Three motor leads rise through an opening in the cast floor of a terminal box and must not chafe on its edges.
- Opening: 52 × 12 mm at the upper face, corners R5. The floor is 3 mm thick and the sides close in by 6° going down.
- Leads: 3.04 mm over their silicone, in a row at 20 mm pitch along the opening's middle. They slide lengthwise when a terminal is lifted.
- The leads already carry ring lugs about 9.5 mm wide when this piece is fitted, by hand and from above.
- An M5 washer or nut dropped in the box must not fall through into the motor.
- A terminal board overhangs the opening 7 mm above the floor.
- Warm air from the motor; 6,000 pieces a year.

The lugs won't pass a hole that fits the leads, so each hole needs a way in from the side. Three 3.3 mm holes have slits 1.2 mm wide that run out through one long edge. The rubber opens for the lead and closes behind it. The holes leave 0.26 mm for the lead to slide, and neither hole nor slit lets a washer through.

EPDM bears the warmth and stretches enough to snap in. A rim 2 mm wide and 2.5 mm thick rests on the floor, well under the board. The body follows the opening's 6° sides. Below the floor a bead stands out 0.7 mm and holds it, with a tapered nose to lead it in.

The underside is hollow, with walls 1.5 mm thick just above the bead, so the bead can give way under a thumb. The mould parts under the rim, and the bead strips out of the lower half.

CAD program (CadQuery, mm):

```python
"""Lead grommet. Snaps into a slot of the box's floor, guides three leads clear of its edges, and keeps dropped washers out of the motor.
The leads are pressed in sideways through the slits. The origin is on the floor."""

import math
import cadquery as cq

BOX_WALL = 3
LEAD_SLOT = (52, 12)
LEAD_SLOT_CORNER = 5
LEAD_SLOT_DRAFT = 6
STUD_PITCH = 20
GROMMET_T, GROMMET_RIM, GROMMET_WALL, GROMMET_BEAD, GROMMET_NOSE = 2.5, 2, 1.8, 0.7, 2
GROMMET_HOLE, GROMMET_SLIT = 3.3, 1.2


def section(z, grow):
    face = (
        cq.Sketch()
        .rect(LEAD_SLOT[0] + 2 * grow, LEAD_SLOT[1] + 2 * grow)
        .vertices()
        .fillet(LEAD_SLOT_CORNER + grow)
    )
    return cq.Workplane("XY", origin=(0, 0, z)).placeSketch(face)


waist = -BOX_WALL * math.tan(math.radians(LEAD_SLOT_DRAFT))
depth = BOX_WALL + GROMMET_NOSE

holes = (
    cq.Workplane("XY", origin=(0, 0, -depth))
    .rarray(STUD_PITCH, 1, 3, 1)
    .circle(GROMMET_HOLE / 2)
    .extrude(2 * depth)
)
slits = (
    cq.Workplane("XY", origin=(0, -LEAD_SLOT[1] / 2, -depth))
    .rarray(STUD_PITCH, 1, 3, 1)
    .rect(GROMMET_SLIT, LEAD_SLOT[1])
    .extrude(2 * depth)
)

grommet = (
    section(0, GROMMET_RIM)
    .extrude(GROMMET_T)
    .faces(">Z")
    .edges()
    .fillet(1)
    .union(section(0, 0).extrude(-BOX_WALL, taper=LEAD_SLOT_DRAFT))
    .union(section(-BOX_WALL, waist + GROMMET_BEAD).extrude(-GROMMET_NOSE, taper=30))
    .cut(section(0, -GROMMET_WALL).extrude(-depth))
    .cut(holes)
    .cut(slits)
)

result = grommet
```
